- A thumb pushes this knob sideways to cock a lens shutter, sometimes in a glove.
- It sits on a flat steel arm, 5.1 mm wide and 0.8 mm thick, over a 3.0 mm hole 37 mm from the optical axis.
- It must stay on for the shutter's life: 20,000 strokes.
- Push: up to 10 N, at any height on the knob.
- At each exposure it flies back with the arm through 34.5°, so its weight slows the shutter.
- Inward, the edge of a turning ring stands 6.5 mm from the hole's centre.
- A dark disc, 6.7 mm across and 1.2 mm thick, closes the top.
- Outdoor use, dry weather.
- Quantity: 1,000 a year.

Weight far from the axis costs shutter speed, so I turn the knob from ribbed 6063-T6 aluminium rod and hollow it from the top. The hollow and the disc's recess take out about 133 mm³, or 0.36 g.

The head is 8.3 mm across, with 40 ribs for grip, and clears the turning ring by 2.3 mm. A recess 1.4 mm deep takes the disc, which then lies 0.2 mm below the rim. The foot is as wide as the arm.

A tenon of 2.975 mm passes through the hole and is riveted to a 3.8 mm head, which cannot unscrew. With 10 N at the top, 7.8 mm up, it bends at 78 / 2.58 = 30 MPa, well below the alloy's yield of about 170 MPa.

The model, in FreeCAD:

```python
"""Knob."""

from math import cos, radians, sin

import FreeCAD as App
import Part
from FreeCAD import Vector


def at(r, angle):
    return r * cos(radians(angle)), r * sin(radians(angle))


SHEET = 0.8
TIGHT = 0.025
ARM_W = 5.1
KNOB_D, KNOB_H, KNOB_RIBS, CAP_D = 8.3, 7.8, 40, 6.8


def prism(points, height):
    """Extrudes a closed outline upwards."""
    return Part.Face(Part.makePolygon(points + points[:1])).extrude(Vector(0, 0, height))


def spin(profile):
    """Revolves points (r, z) about the axis."""
    points = [Vector(r, 0, z) for r, z in profile]
    face = Part.Face(Part.makePolygon(points + points[:1]))
    return face.revolve(Vector(0, 0, 0), Vector(0, 0, 1), 360)


KNOB_TENON = 3
KNURL_Z, RIB_DEEP = 3.2, 0.2
RIVET_D = 3.8
RIVET_H = 0.35
CAP_Z = KNOB_H - 1.4
KNOB_PROFILE = [(0, -SHEET), ((KNOB_TENON - TIGHT) / 2, -SHEET), ((KNOB_TENON - TIGHT) / 2, 0), (ARM_W / 2, 0), (ARM_W / 2, 2.4), (KNOB_D / 2, KNURL_Z),
                (KNOB_D / 2, KNOB_H - 0.5), (KNOB_D / 2 - 0.4, KNOB_H), (CAP_D / 2, KNOB_H), (CAP_D / 2, CAP_Z), (3, CAP_Z), (3, KNURL_Z + 0.3), (0, KNURL_Z + 0.3)]  # hollow, to be light
RIBS = [at(KNOB_D / 2 + 0.05 if k % 2 else KNOB_D / 2 - RIB_DEEP, k * 180 / KNOB_RIBS) for k in range(2 * KNOB_RIBS)]

knurl = Part.makeCylinder(KNOB_D, KNOB_H).cut(prism([Vector(x, y, 0) for x, y in RIBS], KNOB_H))
rivet = Part.makeCylinder(RIVET_D / 2, RIVET_H, Vector(0, 0, -SHEET - RIVET_H))

result = spin(KNOB_PROFILE).cut(knurl).fuse(rivet).removeSplitter()
Part.show(result)
```
